- Holds the shin in a leg brace; open behind. Made for one wearer, 400 a year.
- Datum: floor below the knee axis; x back, y inward, z up.
- Pad's outside at z 310: front x -18, leaning 18.8° forward; sides y 52.5 and -52, leaning 2° and 0.8° outward; bends R46. At x 74 the sides meet the rear flats, which are turned in 35° and lean in 8° (inner) and 9° (outer); the bends there are R100.
- Outer steel bar 20×5, y -54 to -59, through x/z 81/121, 51/232, -9/392, -4/438. The knee arm's foot, 13 wide, stands on its top 60 mm; the arm's back is at y -65.
- Inner bar 20×5, y 51.5 to 56.5, from 79/128 to 47/248.
- Knee tongue 20×4, y 60 to 64, from 0/463 to 19/393.
- Straps 38×1.5, running back from their screws and up at 28° (upper) and 14° (lower); nuts with flange 12 and barrel 6.5.
- Strap screws M5, x/z/y: 27/379/-55, 62/297/-52; strap loops 13/371/74, 47/293/62.
- Keep 42 clear round the inner knee hinge, 0/463.
- Shin pushes with 800 N; the bars carry the joints' moments.

Every shell differs, so a mould is out and I print it in PETG. The bars take the moments, and a 3.5 mm wall is left to spread the shin's 800 N. The inside keeps to the given flats and rolled bends, so the pad can be cut from flat sheet.

The outer bar is kinked and can't slide in endways. It lies in a groove open toward the leg, which the pad covers, with about 2 mm of plastic over it outside. The straight inner bar slides into a closed pocket from below, and the knee tongue into one from above. All have 0.2 mm at the sides for glue. A window lets the arm's foot reach the steel directly, so no plastic is clamped in that joint.

The outer strap roots lie in channels inside the wall, and the loops' nuts in recesses. At the front end of the upper channel a swell 0.8 mm proud of the wall would leave only about 0.4 mm over the webbing, too thin to print soundly. So both channels' swells stand 1.8 mm proud there, which leaves about 1.4 mm over the upper webbing and more over the lower. The shell runs from about z 183 to 451 and is notched round the hinge.

The model, in build123d:

```python
"""Shank shell."""

from functools import cache
from math import acos, asin, atan2, cos, degrees, hypot, radians, sin, tan
from build123d import *

KNEE = (0, 463)  # x and z of the knee axis
ANKLE = (85.5, 104)
THIGH_LEAN = -6.5  # of the knee unit
SHANK_LEAN = 15  # of the ankle bars
UNIT_Y = -74  # back of the knee unit
ANKLE_Y = 49.5
FOLLOWER_Y = 62  # middle of the inner knee hinge
SHELL_WALL = 3.5
BOND = 0.2
THIGH_ROOM = ((-42, -60, 550, -125, 2.5, 120), (0, -60, 550, -90, -5, 42), (63.8, 0, 543, 0, -16, 42), (0, 61.5, 550, 90, -1, 120), (-42, 61.5, 550, 125, 6))
SHANK_ROOM = ((74, 52.5, 310, 55, 8, 100), (0, 52.5, 310, 90, -2, 46), (-18, 0, 310, 180, -18.8, 46), (0, -52, 310, -90, -0.8, 100), (74, -52, 310, -55, 9))
SHANK_MIDDLE = [(160 + 100 * k, 78 - 34 * k, 0) for k in range(4)]
SHANK_TRIM = (((-46, 344), (-35, 353), (-25, 367), (-21, 381), (-24, 396), (-31, 425), (-33, 440), (-28, 448), (-18, 451), (-3, 450), (10, 446), (19, 437), (35, 403),
               (51, 367), (68, 323), (78, 300), (82, 278), (80, 253), (72, 230), (55, 207), (38, 188), (28, 183), (20, 184.5), (10, 191)), ((-60, 191),))
SHANK_NOTCH = 42
SWELL_FALL = ((22, 26), (11, 7))  # out and down: the flanks of the swells over the inner bars
WEB_WIDE, WEB, FOLD_R, TAIL, TAIL_R, ROOT = 38, 1.5, 1.5, 15, 7, 10
STRAPS = {  # shell, screw, direction, reach; root: y, slope, radius; loop: x, y, slope, radius
    "upper thigh": (THIGH_ROOM, (16.5, 722), 176, 90, (-75.4, 7, 68), (26, 64, 14, 62)),
    "lower thigh": (THIGH_ROOM, (-3, 638.5), 176, 74.5, (-68, 10, 60), (17, 64, 12, 56)),
    "upper calf": (SHANK_ROOM, (27, 378.5), 28, 58, (-54.6, 5, 48), (6, 68.5, 8, 46)),
    "lower calf": (SHANK_ROOM, (61.5, 297), 14, 57, (-52, 9, 48), (7, 56.5, 10, 46))}
TAIL_FROM = {"upper thigh": 20, "lower thigh": 20, "upper calf": 29, "lower calf": 21}  # how far round the outer bend the returning end runs
STRAP_GRIP, STRAP_HOLE = 5, 6.7
STRAP_NUT = (12, 1.6, 6.5, 4.7)
LOOP_THICK = 2
LOOP_SCREW = -22
ARM_X = -1
SHANK_ANCHORS = ((ARM_X, -37), (ARM_X, -72))
ANCHOR_DOWELS = ((ARM_X, -25), (ARM_X, -59))
ARM_FOOT_R = (6.5, 5)
ARM_BACK = -9
PLATE = 4
BAR_Z = 2
BODY_BAR_Z = 4.5
BAR_WIDE = 20
BAR_THICK = 5
BAR_R = 3.2
FOLLOWER_BAR = 124
BODY_SEAT = 18
FORK_SEAT = 25
BAR_KINK = 114
BAR_BEND_R = 40
TONGUE_END = -72


def polar(r, angle, centre=(0, 0)):
    return (centre[0] + r * cos(radians(angle)), centre[1] + r * sin(radians(angle)))


def side(at, y=0, lean=0):
    """A frame in the side view: X back, Y up, Z toward the leg's outer side."""
    return Pos(at[0], y, at[1]) * Rot(90, 0, 0) * Rot(0, 0, lean)


def curve(runs, z=0):
    """A closed line of smooth runs, joined by straights."""
    runs, edges = [[Vector(*p, z) for p in run] for run in runs], []
    for run, after in zip(runs, runs[1:] + runs[:1]):
        if len(run) > 1:
            edges.append(Edge.make_spline(run) if len(run) > 2 else Edge.make_line(*run))
        if (run[-1] - after[0]).length > 1e-6:
            edges.append(Edge.make_line(run[-1], after[0]))
    return Wire(edges)


def outline(corners):
    """A face through corners (x, y) or (x, y, radius)."""
    points, ends = [Vector(*c[:2]) for c in corners], []
    for k, (corner, p) in enumerate(zip(corners, points)):
        a, b = (points[k - 1] - p).normalized(), (points[(k + 1) % len(points)] - p).normalized()
        r, half = corner[2] if len(corner) > 2 else 0, acos(a.dot(b)) / 2
        ends.append((p + a * (r / tan(half)), p + (a + b).normalized() * (r / sin(half) - r), p + b * (r / tan(half))) if r else (p,))
    edges = []
    for arc, after in zip(ends, ends[1:] + ends[:1]):
        if len(arc) > 1:
            edges.append(Edge.make_three_point_arc(*arc))
        if (arc[-1] - after[0]).length > 1e-6:
            edges.append(Edge.make_line(arc[-1], after[0]))
    return Face(Wire(edges))


def belt(*wheels):
    """A face inside a line drawn taut, anticlockwise, round circles (x, y, radius); a negative radius is a hollow, and 0 a corner."""
    spans = []
    for (ax, ay, ar), (bx, by, br) in zip(wheels, wheels[1:] + wheels[:1]):
        out = degrees(atan2(by - ay, bx - ax) - acos((ar - br) / hypot(bx - ax, by - ay)))
        spans.append((out, polar(ar, out, (ax, ay)), polar(br, out, (bx, by))))
    edges = []
    for (x, y, r), (came, _, start), (goes, end, onward) in zip(wheels, spans[-1:] + spans[:-1], spans):
        if r:
            turn = (goes - came) % 360 if r > 0 else -((came - goes) % 360)
            edges.append(Edge.make_three_point_arc(start, polar(r, came + turn / 2, (x, y)), end))
        edges.append(Edge.make_line(end, onward))
    return Face(Wire(edges))


def slab(face, z0, z1):
    return Solid.extrude(Pos(0, 0, z0) * face, (0, 0, z1 - z0))


def rod(d, z0, z1, at=(0, 0)):
    return Solid.make_cylinder(d / 2, abs(z1 - z0), Plane((*at, min(z0, z1))))


def cone(d0, d1, z0, z1, at=(0, 0)):
    return Solid.make_cone(d0 / 2, d1 / 2, z1 - z0, Plane((*at, z0)))


def turned(profile):
    """A solid of revolution about Z through corners (diameter, z)."""
    return Solid.revolve(Face(Wire.make_polygon([(d / 2, 0, z) for d, z in profile])), 360, Axis.Z)


def rect(x0, x1, y0, y1, r=0):
    return outline([(x0, y0, r), (x1, y0, r), (x1, y1, r), (x0, y1, r)])


def pocket(face, z0, z1, at=Location()):
    extrude(at * Pos(0, 0, z0) * face, z1 - z0, Plane(at).z_dir, mode=Mode.SUBTRACT)


def holes(d, mouth, floor, places, lead=0, at=Location()):
    """Flat-ended holes from the mouth's height to the floor's, with a lead-in chamfer."""
    out = 1 if mouth > floor else -1
    top = [(d, mouth - out * lead), (d + 2 * lead, mouth)] if lead else [(d, mouth)]
    tool = turned([(0, floor), (d, floor), *top, (0, mouth)])
    add([at * Pos(*place) * tool for place in places], mode=Mode.SUBTRACT)


FAR = 560  # beyond any piece


def trim(runs):
    """All that lies within a trim line, seen from the side."""
    return side((0, 0)) * slab(Face(curve(runs)), -120, 120)


def facing(flat):
    return Vector(*polar(cos(radians(flat[4])), flat[3]), sin(radians(flat[4])))


def grown_by(flats, out):
    return tuple((*(Vector(flat[:3]) + facing(flat) * out), *flat[3:5], *(r + out for r in flat[5:])) for flat in flats)


def bends_of(flats):
    """Each bend: a frame on its axis with X toward where it begins, its radius (a negative one is a hollow), and its angle."""
    bends = []
    for a, b in zip(flats, flats[1:]):
        m, n, r = facing(a), facing(b), a[5]
        axis = m.cross(n)
        at = n.cross(axis) * (m.dot(Vector(a[:3])) - r) + axis.cross(m) * (n.dot(Vector(b[:3])) - r) + axis * axis.dot(Vector(a[:3]))
        bends.append((Location(Plane(at / axis.dot(axis), m if r > 0 else -m, axis)), r, m.get_angle(n)))
    return bends


@cache
def room(flats):
    """All that lies within flats and their bends."""
    with BuildPart() as part:
        for k, (at, r, angle) in enumerate(bends_of(flats)):
            within = belt((0, 0, r), (*polar(FAR, angle + 90, polar(r, angle)), 0), (*polar(FAR, angle / 2 + 180), 0), (r, -FAR, 0))
            add(at * slab(within, -FAR / 2, FAR / 2), mode=Mode.INTERSECT if k else Mode.ADD)
    return part.part


def reach(body, start, towards):
    """How far a body's face lies from a point within it."""
    return max((at - Vector(start)).dot(Vector(towards)) for at, _ in body.find_intersection_points(Axis(start, towards)))


def limb(middle, open_side, bodies, swell=None):
    """A shell's outside, which flows round bodies and a swell. Its open side is -1 in front, 1 behind."""
    sections, ways = [], [Vector(*polar(open_side, angle)) for angle in range(36, 325, 8)]
    for z, x, share in middle:
        start, points = Vector(x, 0, z), []
        for way in ways:
            out = max(reach(body, start, way) for body in bodies)
            points.append(start + way * (out + (share and share * max(reach(swell, start, way) - out, 0))))
        sections.append(Wire([Edge.make_spline(points, parameters=list(range(len(ways)))), Edge.make_line(points[-1], points[0])]))
    return Solid.make_loft(sections)


UNIT = side(KNEE, UNIT_Y, THIGH_LEAN)
OUTER_ANKLE = side(ANKLE, -ANKLE_Y, SHANK_LEAN)
INNER_ANKLE = side(ANKLE, ANKLE_Y, SHANK_LEAN) * Rot(0, 180, 0)
INNER_KNEE = side(KNEE, FOLLOWER_Y, THIGH_LEAN) * Rot(0, 180, 0)
KNEE_TONGUE = side(KNEE, FOLLOWER_Y, SHANK_LEAN) * Rot(0, 180, 0)
ANKLE_BAR_AT = OUTER_ANKLE * Pos(0, BODY_SEAT, BODY_BAR_Z)
ARM_FOOT = ANKLE_Y + BODY_BAR_Z + BAR_THICK + UNIT_Y  # the lower arm stands on the ankle bar


def strap_frame(name):
    """Origin at the root's screw, X toward the open side, Y across the leg."""
    _, at, way, *_ = STRAPS[name]
    return Pos(at[0], 0, at[1]) * Rot(0, -way, 0)


def strap_way(name):
    """The middle of the webbing as straights (length) and bends (angle, radius), from the root's end."""
    _, _, _, reach, (y, slope, r), (loop_x, loop_y, loop_slope, loop_r) = STRAPS[name]
    step, a, b = WEB + 2 * FOLD_R, radians(slope), radians(loop_slope)
    crest = reach - WEB - step
    first, last = (crest - r * (1 - sin(a))) / cos(a), (crest - loop_r * (1 - sin(b)) - loop_x) / cos(b)
    across = loop_y - last * sin(b) - loop_r * cos(b) - (y + first * sin(a) + r * cos(a))
    r, loop_r = r + WEB / 2, loop_r + WEB / 2
    dip = round(degrees(asin((2 * FOLD_R - 0.3 + (TAIL + 3) ** 2 / (2 * r + 2 * step)) / (TAIL + 1))))
    return [ROOT + first, (90 - slope, r), across, (90 - loop_slope, loop_r), last, (-180, step / 2), last, (loop_slope - 90, loop_r + step), across,
            (-TAIL_FROM[name], r + step), 2, (-dip, TAIL_R), TAIL]


def strap_places(name):
    """The place and heading of the webbing's middle before each straight and bend, and at its end."""
    y, slope, _ = STRAPS[name][4]
    places = [(polar(WEB / 2, slope - 90, polar(-ROOT, slope, (0, y))), slope)]
    for leg in strap_way(name):
        at, heading = places[-1]
        if isinstance(leg, tuple):
            hand = 90 if leg[0] > 0 else -90
            places.append((polar(leg[1], heading + leg[0] - hand, polar(leg[1], heading + hand, at)), heading + leg[0]))
        else:
            places.append((polar(leg, heading, at), heading))
    return places


def on_strap(name, k):
    """A frame in the webbing's middle at its place k: X along it, Z to its right hand."""
    at, heading = strap_places(name)[k]
    return Pos(*at) * Rot(0, 0, heading) * Rot(90, 0, 0)


def root_of(name):
    """Z is 0 on the root's inner face, and points out."""
    return strap_frame(name) * on_strap(name, 0) * Pos(ROOT, 0, -WEB / 2)


def loop_of(name):
    """Z is 0 on the loop's inner face, and points out; X is 0 at the fold, and points to the open side."""
    return strap_frame(name) * on_strap(name, 5) * Rot(0, 0, 180) * Pos(0, 0, WEB / 2 + FOLD_R - LOOP_THICK / 2)


def strap_edge(name, left, legs=slice(None)):
    places, edges = strap_places(name), []
    for leg, (a, from_way), (b, to_way) in list(zip(strap_way(name), places, places[1:]))[legs]:
        start, end = polar(left, from_way + 90, a), polar(left, to_way + 90, b)
        edges.append(Edge.make_tangent_arc(start, polar(1, from_way), end) if isinstance(leg, tuple) else Edge.make_line(start, end))
    return edges


def strap_swell(name):
    """The raised channel that a strap's root lies in."""
    flats, at, way, *_ = STRAPS[name]
    sections, skin = [], room(grown_by(flats, SHELL_WALL))
    for x, half, proud, level in ((-28, 17, -1, 0), (-12, 20, 1.8, 0.8), (4, 21, 1.4, 1), (19, 21, 1.8, 1), (34, 21, 2.4, 1)):  # at -12 it covers the webbing's front end
        middle = polar(x, way, at)
        edges = [proud + reach(skin, (x, 0, z), (0, -1, 0)) for x, z in (polar(w, way + 90, middle) for w in (-half, half))]
        left, right = (edge + level * (max(edges) - edge) for edge in edges)
        low = min(edges) - 7
        sections.append(side(middle, 0, way) * Wire.make_polygon([(0, -half - 10, low), (0, -half, left), (0, half, right), (0, half + 10, low)]))
    return Solid.make_loft(sections)


def bar_swell(at, half, stations, fall=((24, 14), (12, 6.5))):
    """The swell of the shell round a bar or a tongue. Stations: (Y, top) or (Y, top, X) in the bar's frame. Fall: (out, down) of its flanks."""
    sections = []
    for y, top, *aside in stations:
        flank = [(half + out, top - down) for out, down in (*fall, (0, 0.4))]
        hump = Edge.make_spline([Vector(x, y, z) for x, z in (*flank, (0, top + 1), *((-x, z) for x, z in flank[::-1]))])
        sections.append(at * Pos(sum(aside), 0) * Wire([hump, Edge.make_line(hump @ 1, hump @ 0)]))
    return Solid.make_loft(sections)


def strap_bosses(flats):
    for name in (n for n in STRAPS if STRAPS[n][0] is flats):
        add(strap_swell(name))
        add(loop_of(name) * cone(48, 15, -25, 0, (LOOP_SCREW, 0)))
        add(root_of(name) * cone(22, 12, 0, STRAP_GRIP))


def strap_seats(flats):
    flange, _, barrel, _ = STRAP_NUT
    for name in (n for n in STRAPS if STRAPS[n][0] is flats):
        edge = strap_edge(name, -WEB / 2)
        back = edge[0] @ 0 + (edge[0] % 0) * -1
        room = Face(Wire([Edge.make_line(back, edge[0] @ 1), edge[1], *Wire.make_polygon([edge[1] @ 1, (0, 0), back], close=False).edges()]))
        pocket(room, -WEB_WIDE / 2 - 0.5, WEB_WIDE / 2 + 0.5, strap_frame(name))
        holes(STRAP_HOLE, STRAP_GRIP, 0, [(0, 0)], at=root_of(name))
        holes(11, STRAP_GRIP + 4, STRAP_GRIP, [(0, 0)], at=root_of(name))
        holes(STRAP_HOLE, 0, -20, [(LOOP_SCREW, 0)], at=loop_of(name))
        holes(flange + 0.6, LOOP_THICK - STRAP_GRIP, -28, [(LOOP_SCREW, 0)], at=loop_of(name))


def hinge_room(r):
    return INNER_KNEE * rod(2 * r, -30, 30)


def arm_foot(grown=0):
    return belt(*((*at, r + grown) for at, r in zip((ANCHOR_DOWELS[0], SHANK_ANCHORS[1]), ARM_FOOT_R)))


def on_bar(places):
    """Places of the knee unit, in the ankle bar's frame."""
    return [tuple((ANKLE_BAR_AT.inverse() * UNIT * Pos(*at)).position)[:2] for at in places]


def ankle_bar_plan(grown=0):
    """Straight out of the ankle joint, forward past the calf straps' roots, and up along the lower arm."""
    half, (low, top) = BAR_WIDE / 2 + grown, on_bar([SHANK_ANCHORS[1], ANCHOR_DOWELS[0]])
    lean, back = (degrees(atan2(b[1] - a[1], b[0] - a[0])) for a, b in (((0, BAR_KINK), low), (low, top)))
    rear, front = ([(way * half, -grown, BAR_R), (*polar(way * half / cos(radians(lean - 90) / 2), (lean - 90) / 2, (0, BAR_KINK)), BAR_BEND_R),
                    (*polar(way * half / cos(radians(lean - back) / 2), (lean + back) / 2 - 90, low), BAR_BEND_R - 25),
                    (*polar(way * half, back - 90, polar(half - 1.5, back, top)), half - 2)] for way in (1, -1))
    return outline([*rear, *front[::-1]])


top, half = BAR_THICK + 2, BAR_WIDE / 2 + BOND
over_bar = [(y, top, x) for y, x in ((70, 0), (100, 0), (135, -2), (170, -5.5), (205, -9), (240, -12.5), (280, -15.5), (312, -6.5), (350, 9))]
with BuildPart() as shell:
    add(limb(SHANK_MIDDLE, 1, [room(grown_by(SHANK_ROOM, SHELL_WALL))]))
    strap_bosses(SHANK_ROOM)
    loft([UNIT * Pos(0, 0, -24) * arm_foot(12), UNIT * Pos(0, 0, ARM_BACK - 0.3) * arm_foot(3.7)], ruled=True)
    add(bar_swell(ANKLE_BAR_AT, 13, over_bar, ((18, 26), (9, 7))))
    add(bar_swell(INNER_ANKLE, BAR_WIDE / 2, ((80, 8.9), (120, 8.9), (155, 8.9), (195, 5)), SWELL_FALL))
    add(bar_swell(KNEE_TONGUE, BAR_WIDE / 2, ((-115, -4), (-85, 4.2), (-55, 4.6), (-25, 4.6))))
    add(room(SHANK_ROOM), mode=Mode.SUBTRACT)
    add(trim(SHANK_TRIM), mode=Mode.INTERSECT)
    add(hinge_room(SHANK_NOTCH), mode=Mode.SUBTRACT)
    strap_seats(SHANK_ROOM)
    pocket(ankle_bar_plan(BOND), -18, BAR_THICK + BOND / 2, ANKLE_BAR_AT)  # a groove, which the pad covers
    pocket(rect(-half, half, FORK_SEAT, FORK_SEAT + FOLLOWER_BAR + BOND / 2), BAR_Z - BOND, BAR_Z + BAR_THICK + BOND, INNER_ANKLE)
    pocket(rect(-half, half, TONGUE_END - BOND / 2, 0), -PLATE / 2 - BOND, PLATE / 2 + BOND, KNEE_TONGUE)
    pocket(arm_foot(0.3), ARM_FOOT - 1, ARM_BACK, UNIT)

result = shell.part
```
